- Job: hold a thin upright mast on an aircraft's equipment deck. The mast carries a satellite receiver with a compass, which must face the same way each time the mast is refitted.
- Datum: the deck's upper face, on the mast's axis.
- Deck: 2 mm laminate with a 3.4 mm hole on the axis and a 2.1 mm hole 6.5 mm behind it.
- Mast: non-magnetic rod, 4 mm, its lower end 12 mm above the deck. A flat 0.6 mm deep and 11 mm long runs up from that end, on the side 90° clockwise from the deck's second hole, seen from above.
- Load: about 40 g at 97 mm above the deck, shaken at 3 g, so 0.11 N·m.
- Room: 28 mm across and 36 mm high, under a canopy.
- Outdoors, damp. 300 a year.

Heading matters more than strength here, so every joint is clocked. A hole of 2.03 mm, 6.5 mm off the axis, takes a dowel that drops into the deck's second hole. An M3 set screw at 19 mm height bears on the mast's flat and turns the mast to the same heading each time.

The part is turned from 6061, which doesn't disturb a compass. An 18 mm flange spreads the load on the laminate and has room for the dowel beside the stem. A cone leads up to a 10 mm stem, whose top is 24 mm above the deck. The mast sits 12 mm deep, three times its diameter, in a bore of 4.1 mm. Beside that bore the stem's wall is 2.95 mm, about six turns of thread for the set screw.

From below, an M3 thread 8 mm deep takes a screw through the deck. Set screw and dowel holes are made in one jig, so their angle repeats.

CAD program (build123d, mm):

```python
"""Mast foot."""

from build123d import *

GLUE = 0.1  # the mast's play in its bore, on the diameter; the set screw holds it, without glue
LEAD = 0.4  # chamfers on the outer edges of flange and stem
MAST_D = 4
MAST_PIN_R = 6.5
MAST_FLAT = (0.6, 11)
MAST_FOOT_D, MAST_FOOT_H, MAST_STEM_D, MAST_SEAT, MAST_FLANGE, MAST_FOOT_TAP, FOOT_SCREW_Z = 18, 24, 10, 12, 2, 8, 19
SET_SCREW_Z = 6
DOWEL_HOLE = 2.03


def chamfered(points):
    """A contour of (r, z) or (r, z, chamfer) as plain corners."""
    out = []
    for k, p in enumerate(points):
        if len(p) == 2:
            out.append(p)
            continue
        for q in (points[k - 1], points[(k + 1) % len(points)]):
            way = (Vector(q[:2]) - Vector(p[:2])).normalized() * p[2]
            out.append((p[0] + way.X, p[1] + way.Y))
    return out


def outline(points, radius=0):
    """A polygon with its corners rounded."""
    with BuildSketch() as sketch:
        twice_area = sum(a[0] * b[1] - b[0] * a[1] for a, b in zip(points, [*points[1:], points[0]]))
        Polygon(*(points if twice_area > 0 else points[::-1]), align=None)
        if radius:
            fillet(sketch.vertices(), radius)
    return sketch.sketch


def half_section(points):
    return Plane.XZ * outline(chamfered(points))


MAST_BORE = MAST_D + GLUE
MAST_FOOT_OUT = [(MAST_FOOT_D / 2, 0, LEAD), (MAST_FOOT_D / 2, MAST_FLANGE), (MAST_STEM_D / 2, MAST_FLANGE + 3), (MAST_STEM_D / 2, MAST_FOOT_H, LEAD)]
MAST_FOOT = MAST_FOOT_OUT + [(MAST_BORE / 2, MAST_FOOT_H), (MAST_BORE / 2, MAST_FOOT_H - MAST_SEAT), (1.25, MAST_FOOT_H - MAST_SEAT), (1.25, MAST_FOOT_TAP), (1.5, MAST_FOOT_TAP), (1.5, 0)]
SET_SCREW_L = 4
HEAD_SCREW, FOOT_SCREW = [Plane((MAST_D / 2 - MAST_FLAT[0] + SET_SCREW_L, 0, z), z_dir=(1, 0, 0)) for z in (SET_SCREW_Z, FOOT_SCREW_Z)]

with BuildPart() as foot:
    revolve(half_section(MAST_FOOT), Axis.Z)
    with Locations(FOOT_SCREW):
        Hole(1.5, MAST_STEM_D / 2)
    with Locations((0, MAST_PIN_R)):
        Hole(DOWEL_HOLE / 2)

result = foot.part
```
